- One of two swinging fingers that hold a plastic card by its upright edges. Datum: the pivot axis; "in" is toward the card.
- Pivot: two plain bushes, 5.5 mm outside and 6 mm long, in a slot 16 mm wide.
- Card: wall 1.2 mm, edge 11 mm in; the underside of its rim is 16 mm below the pivot. The finger meets it after swinging 14 degrees and must catch it 1.5 mm off centre.
- Spring: 5 mm outside, 3.8 mm inside; it pushes up, 17 mm in and 1.8 mm above the pivot.
- A flat bar opens the finger by pushing down 17 mm in, to 5.5 mm above the pivot when open; 75 N if jammed.
- A fixed block fills the space beyond 8.2 mm in, from 1 mm above to 9.5 mm below, but for the spring's pocket, 5.8 mm across and 16.7 mm in.
- A soft 2.7 mm cord crosses 4 mm in, 16.4 mm below.
- Wiped clean; 1,000 a year.

Hook, hub and crank point three ways, so milling from solid would waste most of the bar. The finger is investment cast in 304, which stands wiping; only hub, bore, vee and a narrow slot round the nose are milled.

The hub is 15.6 mm wide, and the bushes stand 0.1 mm proud at each end, so they take the rubbing in the slot. Below it the arm narrows to 13 mm and is hollowed on the inside, which lets it swing past the cord.

The tip hooks under the rim. Its 90 degree vee is cut 14 degrees askew, so it lies along the card's edge when gripping. It is 4.9 mm wide at its lower end, which catches a card 1.8 mm off.

The crank passes over the fixed block. It is 8 mm wide and 2.7 mm thick: 75 N at 13 mm from the hub gives 100 MPa. A rounded heel rolls under the flat bar, and a tapered spigot finds the spring.

CAD program (CadQuery, mm):

```python
"""Finger, drawn open. The pivot is the z axis; +y is up and -x is in, toward the card."""

import math
import cadquery as cq

LEAD_IN = 0.3
PIVOT_X = 46
FINGER_OUT, HUB_REAR, HUB_FRONT, HUB_R, HUB_W, ARM_W, TIP_W = 4, 6, -5, 2.5, 15.6, 13, 7
NOSE_X, NOSE_Y, NOSE_R, TIP_X, HOOK_Y, HOOK_R, HOOK_X = -3.5, -15, 7.5, -8, -18.6, 2.2, -0.3  # the tips stand 76 apart, for a 70 mm card
NOSE_SLOT_W, NOSE_SLOT_DEPTH, RUN_OUT = 1.6, 1.2, 33
CARD_L, CARD_WALL, GRIP_ANGLE = 70, 1.2, 14  # at this swing the tips' 90 degree vees lie along the card's edges
CRANK_L, CRANK_W, CRANK_Y, CRANK_TOP, HEEL_HALF, HEEL_H = 17, 8, 1.8, 4.5, 3, 1
SPIGOT_D = 3.6
SPIGOT_TIP_D = 2.2
SPIGOT_L = 2
BUSH_D = 5.5


def seat(d, z0, z1):
    """A fitting hole from z0 up to z1, with a lead-in at both ends."""
    r = d / 2
    return (
        cq.Workplane("XZ")
        .polyline([(0, z0), (r + LEAD_IN, z0), (r, z0 + LEAD_IN), (r, z1 - LEAD_IN), (r + LEAD_IN, z1), (0, z1)])
        .close()
        .revolve(360, (0, 0, 0), (0, 1, 0))
    )


def polar(r, angle):
    return r * math.cos(math.radians(angle)), r * math.sin(math.radians(angle))


def nose_point(r, angle):
    return tuple(a + b for a, b in zip((NOSE_X, NOSE_Y), polar(r, angle)))


def nose_slot():
    """The saw's cut in the nose: straight from the tip, round the front, running out on the outer face."""
    r = NOSE_R - NOSE_SLOT_DEPTH
    front, leave = nose_point(r, -90), nose_point(r, -RUN_OUT)
    away = tuple(a + b for a, b in zip(leave, polar(NOSE_R, 90 - RUN_OUT)))
    floor = (
        cq.Workplane("XY")
        .moveTo(*front)
        .threePointArc(nose_point(r, -(90 + RUN_OUT) / 2), leave)
        .lineTo(*away)
        .lineTo(NOSE_X - NOSE_R, away[1])
        .lineTo(NOSE_X - NOSE_R, front[1])
        .close()
        .extrude(NOSE_SLOT_W, both=True)
    )
    return cq.Workplane("XY", origin=(0, NOSE_Y - NOSE_R, 0)).box(3 * NOSE_R, 2 * NOSE_R, NOSE_SLOT_W).cut(floor)


VEE_ROOT = PIVOT_X - CARD_L / 2 - CARD_WALL / 2
VEE = cq.Plane(
    origin=(*polar(-VEE_ROOT, GRIP_ANGLE), 0),
    xDir=(*polar(1, GRIP_ANGLE), 0),
    normal=(*polar(1, GRIP_ANGLE - 90), 0),
)


def finger_blank():
    """The finger as it is cast, without machining stock."""
    tip = nose_point(NOSE_R, -math.degrees(math.acos((TIP_X - NOSE_X) / NOSE_R)))
    hook = (HOOK_X + HOOK_R, HOOK_Y + HOOK_R)
    ramp = (HUB_W - ARM_W) / 2
    arm = (
        cq.Workplane("XY")
        .moveTo(*hook)
        .lineTo(hook[0], NOSE_Y + 2)
        .lineTo(-FINGER_OUT, HUB_FRONT + 1)
        .lineTo(-FINGER_OUT, HUB_REAR)
        .lineTo(FINGER_OUT, HUB_REAR)
        .lineTo(FINGER_OUT, NOSE_Y)
        .threePointArc(nose_point(NOSE_R, -90), tip)
        .lineTo(TIP_X, HOOK_Y)
        .lineTo(HOOK_X, HOOK_Y)
        .tangentArcPoint(hook, relative=False)
        .close()
        .extrude(HUB_W / 2, both=True)
        .edges("|Z")
        .filter(lambda e: e.Center().y > NOSE_Y + 1)
        .fillet(HUB_R)
    )
    # the arm is narrower than the hub
    sides = (
        cq.Workplane("YZ")
        .polyline([(HUB_FRONT, HUB_W / 2), (HUB_FRONT - ramp, ARM_W / 2), (2 * NOSE_Y, ARM_W / 2), (2 * NOSE_Y, HUB_W / 2)])
        .close()
        .extrude(-TIP_X + 1, both=True)
        .mirror("XY", union=True)
    )
    # and the hook tapers to its tip
    taper = (
        cq.Workplane("XZ")
        .workplane(offset=-NOSE_Y)
        .polyline([(HOOK_X, ARM_W / 2), (TIP_X, ARM_W / 2), (TIP_X, TIP_W / 2)])
        .close()
        .extrude(2 * NOSE_R)
        .mirror("XY", union=True)
    )
    # crank, with a round heel for the crossbar
    crank = (
        cq.Workplane("XY")
        .moveTo(HEEL_HALF - CRANK_L, CRANK_TOP)
        .lineTo(0, CRANK_TOP)
        .lineTo(0, CRANK_Y)
        .lineTo(-HEEL_HALF - CRANK_L, CRANK_Y)
        .lineTo(-HEEL_HALF - CRANK_L, CRANK_TOP)
        .threePointArc((-CRANK_L, CRANK_TOP + HEEL_H), (HEEL_HALF - CRANK_L, CRANK_TOP))
        .close()
        .extrude(CRANK_W / 2, both=True)
    )
    # finds the spring's end and holds it
    spigot = cq.Solid.makeCone(
        SPIGOT_D / 2, SPIGOT_TIP_D / 2, SPIGOT_L, pnt=cq.Vector(-CRANK_L, CRANK_Y, 0), dir=cq.Vector(0, -1, 0)
    )
    return arm.cut(sides).cut(taper).union(crank).union(cq.Workplane(obj=spigot))


vee = (
    cq.Workplane(VEE)
    .workplane(offset=NOSE_R)
    .polyline([(0, 0), (-TIP_W / 2, TIP_W / 2), (-TIP_W / 2, -TIP_W / 2)])
    .close()
    .extrude(3 * NOSE_R)
)

result = finger_blank().cut(seat(BUSH_D, -HUB_W / 2, HUB_W / 2)).cut(nose_slot()).cut(vee)
```
